The drive wheels of a slow rail machine need a tread that grips a plain steel track and runs quietly. The iron hub's rim is 109 mm across and 34 mm wide, with machined faces that are flat from 97 mm diameter outward. The wheel must roll at 125 mm diameter, since the machine's speed depends on it. One wheel carries up to 450 N and may have to pass on 320 N of driving force, at up to 7 m/min for whole shifts. The track's flat is 76 mm wide. The shop is dusty with lint, at up to 40 °C. 800 a year.

Grip and quiet running call for an elastomer, and polyurethane wears better than soft rubber. I mould TPU straight on to the finished hub, so that it needs no stretching on. TPU does not bond to iron by itself, and the lips alone would not stop the tyre from turning on the rim. So the surfaces that it covers are kept free of paint, degreased, blasted and coated with a bonding agent for TPU before moulding. The tread is 8 mm thick, from the 109 mm rim to 125 mm.

The driving force is light for the bond: about 370 N at the rim over 11,600 mm² is 0.03 MPa. To hold the tyre if the bond lifts at an edge, it also wraps round the rim with a 2 mm lip on each face, down to 101 mm diameter. That makes it 38 mm wide, half of the track's flat. Below the lips 2 mm of machined face stays bare, and the mould shuts on it.

The tread rises 0.6 mm toward its middle, so the wheel bears there and not on an edge if the track tilts. Its edges have a 3 mm radius.

The part in build123d (millimetres):

```python
"""Tyre. Polyurethane, moulded round the hub's rim."""

from build123d import *

WHEEL_D = 125
WHEEL_W = 38
HUB_D = 109
HUB_W = 34
TYRE_LIP_D, TYRE_CROWN = 101, 0.6


def outline(points):
    """A closed figure; a third number rounds that corner."""
    with BuildSketch() as figure:
        with BuildLine():
            Polyline(*(p[:2] for p in points), close=True)
        make_face()
        for p in points:
            if len(p) > 2:
                fillet(figure.vertices().sort_by_distance((*p[:2], 0))[0], p[2])
    return figure.sketch


def turned(points, mode=Mode.ADD):
    """Revolves a profile of (radius, z) about the z axis."""
    revolve(Plane.XZ * outline(points), Axis.Z, mode=mode)


r, half, lip, rim = WHEEL_D / 2, WHEEL_W / 2, TYRE_LIP_D / 2, HUB_W / 2
with BuildPart() as part:
    turned([(lip, -rim), (lip + 0.2, -half), (r - TYRE_CROWN, -half, 3), (r, 0), (r - TYRE_CROWN, half, 3), (lip + 0.2, half), (lip, rim), (HUB_D / 2, rim), (HUB_D / 2, -rim)])

result = part.part
```
